We need the piece that pushes a used pipette tip off its holder. Zero is the rim of the seated tip, a ring from 5.6 to 7.6 mm in diameter. A steel rod of 6.4 mm diameter stands above it on the same axis, from zero up to a collar at 22 mm.

A driven fork moves your part: 3 mm thick, with a 9 mm hole round the rod, and its underside at 9 mm. It goes 10 mm down with up to 60 N, and a spring takes it back; your part must return with it. At rest, stay at least 1 mm off the tip. At full stroke the tip must have moved at least 7 mm. Fork and rod are not perfectly in line. It runs dry, over 50,000 strokes a year, with occasional splashes of sample or alcohol. One per machine, 30 machines a year.

Acetal slides on steel without grease, so nothing can drip into a sample. The sleeve is turned and drilled from rod in one chucking, which keeps bore and outside in line.

Its 6.5 mm bore runs on the rod with 0.05 mm of play all round. The lower part is 10 mm across and 7.5 mm long. It ends 1.5 mm above the tip at rest and so pushes it 8.5 mm. At that point 5 mm of the sleeve is still on the rod. It meets the tip's rim on about 12 mm², which is 5 MPa at 60 N.

The fork presses on the shoulder where the sleeve narrows to 8.9 mm. That neck has 0.05 mm of play all round in the fork's hole, and a 1 mm thick E-clip in an 8 mm groove above leaves 0.15 mm endways, so the sleeve floats and follows the rod. Hanging on the clip, it still clears the tip by 1.35 mm. Only 0.75 mm of wall remains under the groove, but it carries just the return stroke.

The model, in FreeCAD:

```python
"""Ejector sleeve."""

import FreeCAD as App
import Part
from FreeCAD import Vector

CONE_GUIDE = 6.4
SLEEVE_L = 13.5
SLEEVE_NOSE = 7.5
FORK_T = 3
FORK_BORE = 9
SLEEVE_GROOVE = SLEEVE_NOSE + FORK_T + 0.1  # for an E-clip, DIN 6799 size 8


def turned(profile):
    """A round piece from its half section, (radius, z) by (radius, z)."""
    points = [Vector(r, 0, z) for r, z in profile]
    face = Part.Face(Part.makePolygon(points + points[:1]))
    return face.revolve(Vector(0, 0, 0), Vector(0, 0, 1), 360)


def make_ejector_sleeve():
    """Drawn from its lower end, which stands 1.5 above a seated tip's rim; floats in the fork between its shoulder and an E-clip."""
    seat, bore = FORK_BORE / 2 - 0.05, CONE_GUIDE / 2 + 0.05
    return turned([(bore, 0), (5, 0), (5, SLEEVE_NOSE), (seat, SLEEVE_NOSE), (seat, SLEEVE_GROOVE), (4, SLEEVE_GROOVE), (4, SLEEVE_GROOVE + 1.05),
                   (seat, SLEEVE_GROOVE + 1.05), (seat, SLEEVE_L - 0.3), (seat - 0.3, SLEEVE_L), (bore, SLEEVE_L)])


result = make_ejector_sleeve()
Part.show(result)
```
